- Insulates one end of a stator core, and shapes the coils while a needle winds them. Two to a motor, 8,000 a year; both ends should take the same piece.
- Datum: core end face and axis.
- Core: twelve teeth, 4 mm wide, 30° apart; tips 7 mm wide, inside 17.5 mm radius, yoke outside 26.6. Holes of 2.4 x 1.2 mm on a 28.5 mm radius behind each tooth.
- Slot insulation stands 2 mm out of the core and must be backed there.
- Coils: 0.6 mm wire, 3 mm deep at the yoke, thinner toward the bore.
- At the rear end, a circuit board rests 7.5 mm from the core.
- Room: inside a 58.6 mm housing bore, outside the 33 mm core bore.
- Winding at up to 120 °C, on a 230 V supply.

It must insulate, guide wire under tension and stay stiff at 120 °C. Glass-filled PBT of grade V0 does this, and the shape, with something on each of twelve teeth, calls for injection moulding. It parts on the face toward the core.

A 2 mm star plate carries the slots on past the core and backs the slot insulation. Over each tooth runs a saddle 3 mm high with 1 mm edges, so the wire doesn't turn over a sharp corner. A cheek at each end keeps the turns in: 5.5 mm high at the bore, where the coil is thin, and 6.3 mm at the yoke, 0.3 mm above the wire.

Posts rise from the outer cheeks to 7.5 mm and carry the board. At the front they carry nothing, which is the price of one mould for both ends. Four pegs, 2.5 mm long with 0.1 mm of play, place the cap.

CAD program (CadQuery, mm):

```python
"""End cap."""

import math
import cadquery as cq

SLOTS = 12
STATOR_BORE = 33
TOOTH_W, TIP_W, TIP_X, YOKE_X, SLOT_R = 4, 7, 17.5, 26.6, 0.6  # the openings pass a flat needle 1.2 wide
PEG_X, PEG_HOLE = 28.5, (1.2, 2.4)  # behind each tooth, where the yoke carries least flux
LINER_T = 0.35
LINER_LAP = 2  # over each end cap
SADDLE_R = 1
SADDLE_H = LINER_LAP + SADDLE_R
CAP_INNER, CAP_OUTER, CAP_DRAFT = (0.95, 5.6, 5.5), (1.3, 10.6, 6.3), 0.6  # cheeks: thickness, width, height
CAP_POST, CAP_HEEL = (3, 7.5), (2.5, 3.4)
PEGS, PEG_L, PEG_PLAY = 4, 2.5, 0.1
TOOTH_STEP = 360 / SLOTS


def turned(point, turn):
    x, y = point
    c, s = math.cos(math.radians(turn)), math.sin(math.radians(turn))
    return x * c - y * s, x * s + y * c


def slope(length, degrees):
    return length * math.tan(math.radians(degrees))


def both_sides(side):
    """A line that ends on the x axis, and its mirror image."""
    return [*side, *[(x, -y) for x, y in side[-2::-1]]]


def slot_side():
    """Half a slot that lies along x: under the tooth's tip, up its flank, and along the yoke to the slot's middle."""
    half = TOOTH_STEP / 2
    return [turned((x, -y), half) for x, y in ((TIP_X, TIP_W / 2), (TIP_X, TOOTH_W / 2), (YOKE_X, TOOTH_W / 2), (YOKE_X, slope(YOKE_X, half)))]


def cap_slot():
    """A slot along x, with its opening into the bore."""
    opening = turned((STATOR_BORE / 2 - 1.5, -TIP_W / 2), TOOTH_STEP / 2)
    return (
        cq.Workplane("XY")
        .polyline(both_sides([opening, *slot_side()])[::-1])
        .close()
        .extrude(LINER_LAP)
        .edges("|Z")
        .edges("not <X")
        .fillet(SLOT_R)
    )


def cap_rim(x):
    """The corners of a polygon with a flat across each tooth, at x from the axis."""
    return [turned((x, slope(x, TOOTH_STEP / 2)), i * TOOTH_STEP) for i in range(SLOTS)]


def cap_tooth():
    """What stands on one tooth of an end cap: two cheeks, a post for the connection ring, and the saddle."""
    tooth = (
        cq.Workplane("YZ", origin=(TIP_X - LINER_T, 0, 0))
        .rect(TOOTH_W, SADDLE_H, centered=(True, False))
        .extrude(YOKE_X - TIP_X + 2 * LINER_T)
        .edges("|X and >Z")
        .fillet(SADDLE_R)
    )
    for x, size in ((TIP_X - CAP_INNER[0], CAP_INNER), (YOKE_X, CAP_OUTER), (YOKE_X, (CAP_OUTER[0], *CAP_POST))):
        tooth = tooth.union(
            cq.Workplane("XY", origin=(x, 0, LINER_LAP))
            .rect(*size[:2], centered=(False, True))
            .extrude(size[2] - LINER_LAP, taper=CAP_DRAFT)
        )
    return tooth


def make_end_cap():
    """A star plate that carries the slots on past the stack, so that the liners lap it. Each tooth has a saddle between two cheeks for its coil."""
    slot, tooth = cap_slot().val(), cap_tooth().val()
    slots = cq.Workplane("XY").polarArray(0, TOOTH_STEP / 2, 360, SLOTS).eachpoint(lambda loc: slot.moved(loc))
    teeth = cq.Workplane("XY").polarArray(0, 0, 360, SLOTS).eachpoint(lambda loc: tooth.moved(loc))
    heels = (
        cq.Workplane("XY")
        .polarArray(YOKE_X, TOOTH_STEP, 360, PEGS)
        .rect(*CAP_HEEL, centered=(False, True))
        .extrude(LINER_LAP)
    )
    pegs = (
        cq.Workplane("XY")
        .polarArray(PEG_X, TOOTH_STEP, 360, PEGS)
        .slot2D(PEG_HOLE[1] - PEG_PLAY, PEG_HOLE[0] - PEG_PLAY, 90)
        .extrude(-PEG_L, taper=2 * CAP_DRAFT)
    )
    return (
        cq.Workplane("XY")
        .polyline(cap_rim(YOKE_X + CAP_OUTER[0]))
        .close()
        .polyline(cap_rim(TIP_X - CAP_INNER[0]))
        .close()
        .extrude(LINER_LAP)
        .cut(slots)
        .union(heels)
        .union(teeth)
        .union(pegs)
    )


result = make_end_cap()
```
